Design the gear that takes a servo motor's torque to the large wheel in a robot's turret. All lengths run from the shoulder of the motor shaft.

- Shaft: 35 mm, 73 mm long, with a 10 × 8 key
- Wheel: module 3, 96 teeth, 183 mm from the shaft, its face from 66 to 91 mm
- Torque up to 115 N m both ways, about 3,070 rpm, two shifts a day, greased
- An M12 screw in the shaft's end clamps the gear to the shoulder through a washer of 44 × 10 mm; the screw's head is 12 mm high
- The casting's floor lies at 96 mm, with a dimple 36 mm across and 8 mm deep under the screw
- It enters with the motor through a 114 mm hole that narrows to 108 mm
- 500 a year

The centre distance fixes the teeth: 2 × 183 / 3 − 96 = 26. At 115 N m they carry 115 / 0.039 = 2.9 kN. The contact pressure is then about 660 MPa, too much for soft steel in daily reversing duty. So the gear is hobbed in 16MnCr5, case-hardened, and ground in the bore and on the flanks.

The teeth are 27 mm wide, 1 mm past the wheel on each side, and sit at the end of a slim 58 mm hub that reaches back to the shoulder. The tip circle of 84 mm passes the motor's hole.

A washer on the far end, at 92 mm, would put the screw head at 114 mm, through the floor. So the bore widens to 45 mm at 75 mm, and the washer sits inside. That seat is 2 mm beyond the shaft's end, so the screw clamps the gear and not the shaft. The keyway runs right through, which lets it be broached.

CAD program (FreeCAD, mm):

```python
"""Turret pinion."""

import math
import FreeCAD as App
import Part
from FreeCAD import Vector

LEAD_IN = 0.5
KEY = {35: (10, 8, 5)}  # DIN 6885 by shaft: width, height, depth in the shaft
J1_MODULE = 3
J1_PINION = 26
J1_GEAR_Z = 343
J1_GEAR_W = 25
J1_MOTOR_Z = 440
MAIN_MOTOR = dict(shaft=35)
COLLAR_OUT = 6  # a motor shaft's shoulder stands so far before the flange
BACKLASH = 0.02  # of each gear, in modules


def turned(start, outside, inside, chamfer=LEAD_IN):
    """A round piece along Z from start: each step is (diameter, level of its end).
    Projecting edges are chamfered, in the bore too."""
    def steps(sizes):
        begins = [start] + [end for _, end in sizes]
        return [Vector(d / 2, 0, z) for (d, end), begin in zip(sizes, begins) for z in (begin, end)]
    corners, profile = steps(outside) + steps(inside)[::-1], []
    for before, p, after in zip(corners[-1:] + corners[:-1], corners, corners[1:] + corners[:1]):
        a, b = before - p, after - p
        if a.cross(b).y > 0 and min(a.Length, b.Length) > 2 * chamfer:
            profile += [p + a * (chamfer / a.Length), p + b * (chamfer / b.Length)]
        else:
            profile.append(p)
    face = Part.Face(Part.makePolygon(profile + profile[:1]))
    return face.revolve(Vector(0, 0, 0), Vector(0, 0, 1), 360)


def keyway(shaft, start, end):
    width, height, sunk = KEY[shaft]
    return Part.makeBox(shaft / 2 - sunk + height + 0.3, width, end - start, Vector(0, -width / 2, start))


def half_tooth(module, teeth, r, backlash):
    """Half the angle that an involute tooth of 20 degrees takes at radius r."""
    def involute(a):
        return math.tan(a) - a
    pitch_r, angle = module * teeth / 2, math.radians(20)
    return (math.pi * module / 2 - backlash) / (2 * pitch_r) + involute(angle) - involute(math.acos(min(1, pitch_r * math.cos(angle) / r)))


def spur_teeth(module, teeth, start, end):
    """The gaps of a spur gear along Z; a tooth stands on +X."""
    pitch_r = module * teeth / 2
    root, tip, base = pitch_r - 1.25 * module, pitch_r + 1.1 * module, pitch_r * math.cos(math.radians(20))
    left, right = [], []
    for r in (root, base, pitch_r, tip):
        a = math.pi / teeth - half_tooth(module, teeth, r, BACKLASH * module)
        left.append(Vector(r * math.cos(a), r * math.sin(a), start))
        right.append(Vector(r * math.cos(a), -r * math.sin(a), start))
    edges = [
        Part.makeLine(left[0], left[1]),
        Part.Arc(left[1], left[2], left[3]).toShape(),
        Part.makeLine(left[3], right[3]),
        Part.Arc(right[3], right[2], right[1]).toShape(),
        Part.makeLine(right[1], right[0]),
        Part.makeLine(right[0], left[0]),
    ]
    gap = Part.Face(Part.Wire(edges)).extrude(Vector(0, 0, end - start))
    return [gap.rotated(Vector(0, 0, 0), Vector(0, 0, 1), 360 * (k + 0.5) / teeth) for k in range(teeth)]


J1_PINION_SEAT = 75


def keyed_gear(module, teeth, band, hub, *bores):
    """A spur gear with teeth over a band at the end of its hub, which stands on z = 0; the first of its bores is keyed."""
    (shaft, _), (_, length) = bores[0], bores[-1]
    gear = turned(0, [(hub, band[0]), (module * (teeth + 2), band[1])], list(bores))
    gear = gear.cut(spur_teeth(module, teeth, *band))
    return gear.cut(keyway(shaft, 0, length)).removeSplitter()


J1_PINION_L = J1_MOTOR_Z - COLLAR_OUT - J1_GEAR_Z + 1
J1_PINION_BAND = (J1_PINION_L - J1_GEAR_W - 2, J1_PINION_L)

result = keyed_gear(J1_MODULE, J1_PINION, J1_PINION_BAND, 58, (MAIN_MOTOR["shaft"], J1_PINION_SEAT), (45, J1_PINION_L))
Part.show(result)
```
